A scaly back panel in its own colour fills an opening in the rear shell of a toy spider. It goes in from below and must not show how it is held.

Datum in mm: x from the centre line, y toward the tail, z up from the ground. The shell is a dome 1.0 thick, its outside highest at z 41.2, y 36. The opening is 33.2 wide and runs from y 4.8 to 55. Four pegs of the shell, 2.0 dia, stand at (±9.6,24.4) and (±10.2,40), and end 4.2 below the dome's outside. Under the shell another cover leaves a space 37.8 wide at most. Motor leads reach z 37 near (-4,37).

An infrared receiver with a 4 mm lens sits at (0,14.7), top z 37.2, and must see out. Handling loads only. Yearly need: 200,000.

The panel is moulded in coloured ABS, so the second colour needs no paint. Its edge lies under the shell and is 37.2 mm wide, which overlaps the opening by 2 mm at the widest place and stays inside the 37.8 mm space. The middle rises into the opening with 0.15 mm of gap and lies 0.55 mm below the shell's outside.

The edge is 1.0 mm thick and the middle 1.5 mm. At the crown its underside is at 41.2 - 2.05 = 39.15 mm, clear of the leads.

Four sockets, 3.9 mm across, take the shell's pegs in 2.2 mm holes. The 0.2 mm of room covers moulding scatter and leaves 0.1 mm all round for glue.

A row of large scales along the spine and smaller ones beside it give the texture. The receiver looks through a 3.5 mm square window with round corners.

The part in build123d (millimetres):

```python
"""Back plate."""

import functools
import math
from build123d import *

WALL = 1.0
ABDOMEN = (36.0, 4.0, 41.2, (37.5, 2.1), (41.0, 3.0), (38.0, 1.9))
BACK_WINDOW = [(0, 4.8), (8.6, 12.5), (8.8, 20.2), (6, 21.2), (7.2, 25.8), (14.5, 32.5), (14.3, 37.6), (12.2, 38.2), (6.4, 34.4), (6.2, 40), (11.8, 43.5), (16.6, 46), (11.5, 51.8), (0, 55)]
BACK_OUTLINE = [(1.5, 2.8), (10.5, 11.3), (11.9, 21), (16.4, 29.5), (16.6, 39), (18.6, 46), (13, 53.6), (0, 57)]
BACK_TIP_Y = BACK_OUTLINE[0][1] + 0.5  # the front tip stands back to leave room for its gate
BACK_PEGS, PEG_D, PEG_DEEP, PEG_ROOM = [(9.6, 24.4), (10.2, 40)], 2.0, 4.2, 0.2
WINDOW_Y, WINDOW_W, BACK_FACE = 14.7, 3.5, 0.55
SPINE = (9.8, 20.5, 25, 29.5, 34, 38.5, 43, 47.5, 51)
PEBBLES = [(4.2, 11.5), (6.6, 13.6), (4.2, 15), (6.8, 16.6), (4.4, 18.2), (4.5, 23), (5, 26), (5.2, 29), (7.8, 29.2), (5, 32), (8, 32.2), (10.7, 31.6), (12.8, 33.6),
           (10.6, 34.6), (4.4, 36.4), (4.4, 39.4), (5, 42.4), (7.8, 43.6), (5, 45.4), (10.6, 45.4), (13.4, 46.6), (7.8, 46.8), (5, 48.6), (10.8, 48.6), (7.8, 50), (4.6, 51.6)]


def sin(degrees):
    return math.sin(math.radians(degrees))


def cos(degrees):
    return math.cos(math.radians(degrees))


def both(half):
    """A whole outline from its left half."""
    return [*half, *[(-x, y) for x, y in reversed(half) if x]]


def flipped(points, side):
    return [(side * p[0], *p[1:]) for p in points]


def inset(points, by):
    """A polygon with every edge moved inward."""
    turn = math.copysign(1, sum(a[0] * b[1] - a[1] * b[0] for a, b in zip(points, points[1:] + points[:1])))
    out = []
    for a, b, c in zip(points[-1:] + points[:-1], points, points[1:] + points[:1]):
        u, v = (Vector(b) - Vector(a)).normalized(), (Vector(c) - Vector(b)).normalized()
        step = Vector(-u.Y - v.Y, u.X + v.X) * (turn * by / (1 + u.dot(v)))
        out.append((b[0] + step.X, b[1] + step.Y))
    return out


def tapered(low, z0, high, z1):
    return Solid.make_loft([Wire.make_polygon([(x, y, z) for x, y in points]) for points, z in ((low, z0), (high, z1))], ruled=True)


def prism(points, z0, z1, draft=0):
    """An upright prism on the polygon at z0, which narrows toward z1 by the draft."""
    if draft:
        return tapered(points, z0, inset(points, abs(z1 - z0) * math.tan(math.radians(draft))), z1)
    return Solid.extrude(Face(Wire.make_polygon([(x, y, z0) for x, y in points])), (0, 0, z1 - z0))


def rectangle(x0, x1, y0, y1):
    return [(x0, y0), (x1, y0), (x1, y1), (x0, y1)]


def slab(x0, x1, y0, y1, z0, z1):
    return prism(rectangle(x0, x1, y0, y1), z0, z1)


def rod(start, way, length, d, end_d=None):
    plane = Plane(start, z_dir=way)
    return Solid.make_cone(d / 2, end_d / 2, length, plane) if end_d else Solid.make_cylinder(d / 2, length, plane)


def post(x, y, root, tip, d, draft=0.8):
    """A drafted post or core pin along z, sized at its tip."""
    length = abs(tip - root)
    return rod((x, y, tip), (0, 0, root - tip), length, d, d + 2 * length * math.tan(math.radians(draft)) if draft else None)


def bore(x, y, z0, z1, d):
    return post(x, y, z0, z1, d, 0)


def dome_plan(sizes, z, deep=0):
    """Half width, front and rear of a dome at a height, deep under its skin."""
    crown_y, z0, top, *reaches = sizes
    h = (z - z0) / (top - deep - z0)
    half, front, rear = ((reach - deep) * (1 - h ** n) ** (1 / n) for reach, n in reaches)
    return half, crown_y - front, crown_y + rear


def dome_z(sizes, x, y, deep=0):
    """The height of a dome over a point."""
    low, high = sizes[1], sizes[2] - deep
    for _ in range(30):
        z = (low + high) / 2
        half, front, rear = dome_plan(sizes, z, deep)
        low, high = (z, high) if math.hypot(x / half, (2 * y - front - rear) / (rear - front)) < 1 else (low, z)
    return z


@functools.cache
def dome(sizes, deep=0):
    """A dome lofted through its plans, from 5 to 6.5 over its widest line."""
    z0, top = sizes[1], sizes[2] - deep
    plans = []
    for h in (0.17, 0.33, 0.49, 0.63, 0.75, 0.85, 0.92, 0.965, 0.988, 0.998):
        z = z0 + h * (top - z0)
        plans.append((z, *dome_plan(sizes, z, deep)))
    z, half, front, rear = plans[0]
    plans.insert(0, (z - 6, half + 0.3, front - 0.3, rear + 0.3))
    rings = [[Vector(half * sin(a), (front + rear) / 2 + (rear - front) / 2 * cos(a), z) for a in range(10, 370, 30)] for z, half, front, rear in plans]
    return Solid.make_loft([Wire([Edge.make_spline(ring, periodic=True, parameters=list(range(13)))]) for ring in rings])


def shell(skin, rooms, inside):
    with BuildPart() as piece:
        add(skin, clean=False)
        for room in rooms:
            add(room, mode=Mode.SUBTRACT, clean=False)
        add(inside, clean=False)
    return piece.part


def back_plate_skin():
    """The scaly back, which lies under the abdomen and rises into its large window."""
    def scale_at(x, y, r, proud):
        return Solid.make_sphere(r).moved(Pos(x, y, dome_z(ABDOMEN, x, y, BACK_FACE) + proud - r) * Rot(0, 90, 0))

    with BuildPart() as skin:
        add(dome(ABDOMEN, WALL + 0.05) & prism(both(BACK_OUTLINE), 25, 50))
        add(slab(-5, 5, 0, BACK_TIP_Y, 25, 50), mode=Mode.SUBTRACT)
        add(dome(ABDOMEN, BACK_FACE) & prism(inset(both(BACK_WINDOW), 0.15), 26, 50), clean=False)
        add([scale_at(0, y, 6, 0.7) & prism(inset(both(BACK_WINDOW), 0.35), 20, 50) for y in SPINE], clean=False)
        add([scale_at(x, y, 1.6, 0.35) for x, y in PEBBLES + flipped(PEBBLES, -1)], clean=False)
    return skin.part


def back_plate_holes():
    window = slab(-WINDOW_W / 2, WINDOW_W / 2, WINDOW_Y - WINDOW_W / 2, WINDOW_Y + WINDOW_W / 2, 30, 45)
    return [window.fillet(0.8, window.edges().filter_by(Axis.Z)), *(bore(x, y, 30, 45, PEG_D + PEG_ROOM) for x, y in BACK_PEGS + flipped(BACK_PEGS, -1))]


def back_plate_inside():
    """Sockets for the abdomen's pegs."""
    return [bore(x, y, 45, dome_z(ABDOMEN, x, y) - PEG_DEEP, PEG_D + 1.9) & dome(ABDOMEN, 1.5 * WALL) for x, y in BACK_PEGS + flipped(BACK_PEGS, -1)]


with BuildPart() as plate:
    add(shell(back_plate_skin(), [dome(ABDOMEN, 2 * WALL + 0.05)], back_plate_inside()), clean=False)
    add(back_plate_holes(), mode=Mode.SUBTRACT, clean=False)

result = plate.part
```
